Protective earth contact of a motor's power connector, fixed in the aluminium frame. Datum: the frame's flat top; heights upward.

- Frame: M4 × 0.7 thread in a wall about 4 mm thick, under a spot face 0.2 deep.
- A serrated washer, 0.5 thick, lies between pin and frame, so the pin seats at 0.3.
- Socket body: hollow underneath up to 2.4, then solid up to 4.5 with a 1.9 mm hole for the pin.
- Mating plug: takes a 1 mm pin that stands 4 above the socket.
- The nearest live contact is 3.3 mm to the side and begins at 2.8.
- Earth wire in the cable: 0.75 mm².
- Tightened with a spanner before the socket goes on; 50,000 a year.

One solid piece from frame to plug avoids a joint in the earth path. Brass C260 wire is headed into shape: stem and pin are extruded, the collar is upset and trimmed to a hexagon, and the thread is rolled. Gold plating keeps the contact resistance low.

The pin is 1 mm across, which is 0.79 mm² against the wire's 0.75. Its brass conducts only about 28% as well as the wire's copper, but the pin is short: its 4 mm add 0.3 mΩ, as much as 14 mm of the wire. Below it, a 1.8 mm stem fills the socket's hole and ends flush with the socket's top at 4.5, so the pin is stiff where the plug pushes on it.

The hexagon is 6 mm across the flats and only 1.6 high. It reaches under the neighbouring live contact, but its top lies at 1.9, which keeps 0.9 mm between them. The threaded shank is 4.2 mm long: 0.5 passes the washer and 3.7 reaches into the frame.

CAD program (CadQuery, mm):

```python
"""Earth pin. The fourth pin of the power socket is a stud of its own in the frame; z = 0 is the underside of its hexagon."""

import math

import cadquery as cq

LEAD_IN = 0.4
POWER_BASE = (18, 26.5, 4.5)
PIN_D = 1
PIN_H = 4
EARTH_D = 4
EARTH_L = 4.2
EARTH_HEX = 6
EARTH_HEX_H = 1.6
EARTH_STEM_D = 1.8
EARTH_SPOT = 0.2
EARTH_WASHER = (4.3, 8, 0.5)


def contact_pin(d, foot, top):
    return (
        cq.Workplane("XY", origin=(0, 0, foot))
        .circle(d / 2)
        .extrude(top - foot)
        .faces(">Z")
        .edges()
        .chamfer(d / 4)
    )


EARTH_SEAT = EARTH_WASHER[2] - EARTH_SPOT
EARTH_STEM, EARTH_TOP = POWER_BASE[2] - EARTH_SEAT, POWER_BASE[2] + PIN_H - EARTH_SEAT

hexagon = cq.Workplane("XY").polygon(6, EARTH_HEX / math.cos(math.pi / 6)).extrude(EARTH_HEX_H)

pin = (
    cq.Workplane("XY")
    .circle(EARTH_D / 2)
    .extrude(-EARTH_L)
    .faces("<Z")
    .edges()
    .chamfer(LEAD_IN)
    .union(hexagon)
    .union(contact_pin(EARTH_STEM_D, 0, EARTH_STEM))
    .union(contact_pin(PIN_D, 0, EARTH_TOP))
)

result = pin
```
